- One of two plates, above and below, that clamp a pivot mount onto an electric actuator's body.
- The body is a 48 mm square aluminium profile with 9 mm corner radii. Datum: its axis at the pivot.
- Two steel jaws, 120 mm long, lie in shallow seats in the profile's sides and measure 74 mm over both.
- Each jaw has M5 threads in its upper and lower edges, 9 mm deep from the profile's faces: at 0 and ±48 mm along, 29.5 mm either side of the axis.
- Under one of the two plates the jaws stand 1 mm short of the profile's face.
- The actuator pushes with 10 kN. The seats' ends take that, as long as the jaws stay in them.
- Other parts pass 42 mm above the axis.
- 120 a year.

The plates keep the jaws in their seats and squeeze the profile. They match the jaws' outline, 120 × 74 mm, with six 5.5 mm holes over the threads.

Stiffness decides the thickness. Where the jaws stop 1 mm short, the screws pull on overhanging edges, 14.5 mm outside the profile's flat. Three M5 screws at about 4 kN each bend the plate by 174 N·m. At 12 mm that gives 60 MPa; at 6 mm it would be 240, and the plate would bow eight times as far.

There is room for it: 24 + 12 mm puts the outer face 36 mm from the axis, and low screw heads, 2.75 mm high, still clear the parts passing at 42 by 3 mm. An M5 × 20 screw then ends 8 mm inside the profile's face, 1 mm short of the thread's end.

It is S355, laser-cut, drilled and zinc-plated, with 3 mm corner radii.

The model, in OpenSCAD:

```openscad
// Trunnion plate. x runs along the profile; z = 0 is the face that lies on it, 24 mm from its axis, and z points outward.

$fn = 96;

SIDES = [-1, 1];
CLEAR_5 = 5.5;  // ISO 273
TUBE = 48;
TRUNNION_L = 120;
JAW_T = 15;
CLAMP_T = 12;
CLAMP_PITCH = 48;
JAW_SUNK = 2;
TRUNNION_W = TUBE + 2 * (JAW_T - JAW_SUNK);
JAW_Y = (TUBE + JAW_T) / 2 - JAW_SUNK;

CLAMP_HOLES = [for (side = SIDES, k = [-1, 0, 1]) [k * CLAMP_PITCH, side * JAW_Y]];

module rectangle_rounded(l, w, r) {
    offset(r = r)
        square([l - 2 * r, w - 2 * r], center = true);
}

module holes(d, points) {
    for (p = points)
        translate(p)
            circle(d = d);
}

linear_extrude(height = CLAMP_T)
    difference() {
        rectangle_rounded(TRUNNION_L, TRUNNION_W, 3);
        holes(CLEAR_5, CLAMP_HOLES);
    }
```
